Two parallel rods guide the end plate of an air cylinder over 40 mm of stroke, and 12,000 are needed a year. Each is seated in an 8 mm recess, 1 mm deep, in the plate's back face and held by an M5 bolt that reaches 7.7 mm into it. Behind that face, a fixed bush 20 mm long with a 7.98 mm bore begins 6 mm away when retracted and 46.4 mm away at full stroke. The body's rear face, which may be bolted to a wall, lies 75 mm behind the plate when retracted. Each rod carries 7 N sideways, applied 7 mm ahead of the plate's back face.

Length comes first. At 75 mm, with 1 mm in the plate, the rod stops 1 mm short of the wall when retracted and still reaches 7.6 mm past the bush at full stroke, so the bush always guides over its whole length.

The load acts 53.4 mm ahead of the bush: 7 x 53.4 / 48.8 = 8 MPa, which is little. The diameter is governed by the M5 thread, around which 8 mm leaves 1.5 mm of wall.

C45 bright bar is turned at the ends, ground to 7.92 mm and hard chromed for wear. The chrome adds 0.03 mm, leaving 0.03 mm to run in the bush. The rod has no flats for a spanner, so it has to be clamped in soft jaws while its bolt is tightened. Both ends have 0.3 mm chamfers to enter bush and recess.

CAD program (CadQuery, mm):

```python
"""Guide rod. z = 0 is its free rear end; the plate's back face lies at z = 74, 1 mm short of the tapped end."""

from math import radians, tan
import cadquery as cq

EDGE = 0.3  # lead-in at bores and shaft ends
DRILL_POINT = 140
PITCH = {3: 0.5, 4: 0.7, 5: 0.8}  # ISO metric coarse
THREAD_SINK = 0.2  # countersink beyond a thread's major radius
GUIDE_D, GUIDE_L = 8, 75  # length
GUIDE_PLAY = 0.08  # chrome takes 0.03 and the pressed bush closes by 0.02, which leaves 0.03 to run
GUIDE_THREAD, GUIDE_THREAD_DEPTH, GUIDE_DRILL_DEPTH = 5, 10, 12.5


def point_length(d):
    """Length of a drill's point."""
    return d / 2 / tan(radians(DRILL_POINT / 2))


def drilled(d, depth):
    """A blind hole, down from z = 0, that ends in the drill's point."""
    return (
        cq.Workplane("XZ")
        .polyline([(0, 0), (d / 2, 0), (d / 2, -depth), (0, -depth - point_length(d))])
        .close()
        .revolve(360, (0, 0), (0, 1))
    )


rod = (
    cq.Workplane("XY")
    .circle((GUIDE_D - GUIDE_PLAY) / 2)
    .extrude(GUIDE_L)
    .edges("%CIRCLE")
    .chamfer(EDGE)
    .faces(">Z")
    .workplane()
    .hole(GUIDE_THREAD, GUIDE_THREAD_DEPTH)
    .faces(">Z")
    .edges(cq.selectors.RadiusNthSelector(0))
    .chamfer(THREAD_SINK)
    .cut(drilled(GUIDE_THREAD - PITCH[GUIDE_THREAD], GUIDE_DRILL_DEPTH).translate((0, 0, GUIDE_L)))
)

result = rod
```
